This ring runs right round the foot of an 80 kg indoor robot that moves at 1.4 m/s. When it touches something, it must press a safety switch strip that cuts the drive.

Heights are from the floor, plan positions from midway between the drive wheels, y ahead. The steel floor plate lies from z = 35 to 40 and measures 415 x 500 mm, with corners of R88.5 behind and R110.5 ahead. Beside each drive wheel its edge is cut away from y = −89 to 89; the tyres' outer flanks turn there at x = ±205. It has M5 threads at (±45, −240), (±55, 240), (±197, −112) and (±197, 112). Their screws clamp flanged steel sleeves 8 mm across and 4 mm long. The strip is 7 mm thick and 15 mm high and stands from z = 35 to 50, with its inner face 4 mm outside the plate's edge; its lead leaves inward at x = 20 on the rear side. The body shell begins at z = 54.5.

Stay within 500 x 600 mm, and at least 30 mm off the floor. 2,000 a year.

It must give under a light touch and spring back for years, so it is one ring of moulded EPDM rubber. It can't absorb the impact: 80 kg at 1.4 m/s is 78 J. Its job is to pass the touch to the strip and let the brakes do the rest.

The section is an open channel. An outer wall, 6 mm thick above and 2.5 mm at its foot, faces the obstacle, the strip lies behind it in a slot 8 mm wide, and a 3 mm inner wall backs it against the plate's edge. The slot opens downward, so the strip is pushed in and glued before fitting. An 8 mm notch lets its lead out.

Beside the wheels the plate's edge is missing for 178 mm on each side. With a rubber inner wall nothing would back the strip there, and a foot or a table leg could bend the ring onto the turning tyre, 3 mm inside it, without pressing the strip. So the inner wall there is a flat of S355 steel, 3 mm thick, 15 mm high and 198 mm long, bonded in during moulding. Each end rests on 10 mm of the plate's edge, and 50 N at the middle bends the flat by only 0.8 mm. With 0.5 mm of play at the edge, that leaves 1.7 mm to the tyre. About 150 N would close the gap, so the strip must switch well below that; the steel then bears 300 N/mm² and still springs back.

The ring is touched first at z = 46 to 49, but the plate ends at z = 40, and a plain flat would tip over its edge. Above the plate each end therefore runs on for 23 mm and has a foot, 22 x 20 mm, inside the tab there, which the sleeve's flange holds down. The foot's 9 mm hole leaves a lining of rubber round the sleeve. The steel lies within the ring's outline, and the program draws both as one solid.

Eight tabs, 25 mm square and 4 mm thick, lie on the plate. Their 8 mm holes take the sleeves, so the screws clamp steel and the rubber doesn't creep loose. The ring is 450 x 535 mm outside and ends 32 mm above the floor. Its lower face leans in by 3.5 mm, and the top edge is rounded to 5 mm.

CAD program (CadQuery, mm):

```python
"""Bumper."""

import math

import cadquery as cq

SIDES = (-1, 1)  # left, right
BUMPER_PLAN = (225, -267.5, 106, 267.5, 128)
BUMPER_Z = (32, 54)
BUMPER_WIDTH, BUMPER_WALL = 17, 6
BUMPER_TUCK = (3.5, 14)  # its lower face leans in: by, over
PLATE_Z = 35
PLATE_T = 5
PLATE_TOP = PLATE_Z + PLATE_T
BUMPER_TABS = [(45, -240), (55, 240), (197, -112), (197, 112)]
BUMPER_TAB_T, LIMITER_D = 4, 8


def mirrored(*points):
    """Each point with its twin on the left, that one first."""
    return [(s * p[0], *p[1:]) for p in points for s in SIDES]


def outline(z, plan, inset=0):
    """A plan (half width, front y, front radius, rear y, rear radius) as a level wire of four lines and four arcs.
    Here "front" is the end at -y, which travels behind."""
    half, front, rf, rear, rr = plan[0] - inset, plan[1] + inset, plan[2] - inset, plan[3] - inset, plan[4] - inset
    return (
        cq.Workplane("XY", origin=(0, 0, z))
        .moveTo(rf - half, front)
        .lineTo(half - rf, front)
        .tangentArcPoint((half, front + rf), relative=False)
        .lineTo(half, rear - rr)
        .tangentArcPoint((half - rr, rear), relative=False)
        .lineTo(rr - half, rear)
        .tangentArcPoint((-half, rear - rr), relative=False)
        .lineTo(-half, front + rf)
        .tangentArcPoint((rf - half, front), relative=False)
        .close()
    )


def upright(plan, z0, z1, inset=0):
    return outline(z0, plan, inset).extrude(z1 - z0)


low, high = BUMPER_Z
tuck_in, tuck_height = BUMPER_TUCK
tuck = outline(low, BUMPER_PLAN, tuck_in).extrude(
    tuck_height, taper=-math.degrees(math.atan2(tuck_in, tuck_height))
)

# tabs on the base plate
tab = cq.Sketch().rect(25, 25).vertices().fillet(2).reset().circle(LIMITER_D / 2, mode="s")
tabs = (
    cq.Workplane("XY", origin=(0, 0, PLATE_TOP))
    .pushPoints(mirrored(*BUMPER_TABS))
    .placeSketch(tab)
    .extrude(BUMPER_TAB_T)
)

# for the strip's lead
lead = cq.Workplane("XY", origin=(16, BUMPER_PLAN[1] + 10, low)).box(8, 10, high - 6 - low, centered=False)

result = (
    upright(BUMPER_PLAN, low + tuck_height, high)
    .faces(">Z")
    .edges()
    .fillet(5)
    .union(tuck)
    .cut(upright(BUMPER_PLAN, low, high - 4, BUMPER_WALL))  # channel for the switch strip
    .union(upright(BUMPER_PLAN, PLATE_Z, high - 4, BUMPER_WIDTH - 3))
    .cut(upright(BUMPER_PLAN, low, high, BUMPER_WIDTH))
    .union(tabs)
    .cut(lead)
)
```
